A robot arm has metal stops just past the working range of its shoulder and elbow. This part cushions two of them, and one design should serve both places.

- Shoulder: a flat steel seat 12 mm wide and 19.8 long. At first contact a parallel pad, 10.5 x 27 mm, should be 4 mm from the seat. The line of the push passes 100 mm from the joint's axis, and the drive's peak is 178 N m.
- Elbow: a painted aluminium ledge 21 mm long, with 14 mm of usable width. The opposing face leans about 14° and touches the end nearest the axis first, 59 mm out and about 4 mm above the ledge. Peak 82 N m.
- A full-speed crash may destroy the part, which is then renewed.
- Dry indoor air, some grease.
- 2,400 a year.

The peak torques come to 178 / 0.100 = 1.8 kN at the shoulder and 82 / 0.059 = 1.4 kN at the elbow. The elbow's face arrives at a slant, so a hard block would take it all on one edge. Rubber gives way and spreads it over part of the block.

The gap fixes the thickness at 4 mm. I make the block 12 mm wide, the full width of the steel seat, and 18 long, which fits both seats. Under the shoulder's pad, 10.5 x 18 mm carries the load: 1,780 / 189 = 9.4 MPa. That is high for rubber, so how well it recovers is to be tested. The elbow asks more of it. Once the near end is squashed by half, 2 mm, the joint has turned 2° further and the face still leans 12°, so it bears on only 2 / tan 12° = 9.4 mm of the length: 1,390 / (9.4 x 12) = 12 MPa on average, and more at that end. The test must cover this slanted load too.

A plain block can be cut from 4 mm strip with a steel-rule die, which costs little and needs no mould. The corners are rounded to 2 mm, because sharp ones peel first. It is glued on, since a screw head would take up the thickness that has to squash.

CAD program (CadQuery, mm):

```python
"""Stop buffer."""

import cadquery as cq

BUFFER = (18, 12, 4)
size = BUFFER

result = (
    cq.Workplane("XY")
    .box(*size, centered=(True, True, False))
    .edges("|Z")
    .fillet(2)
)
```
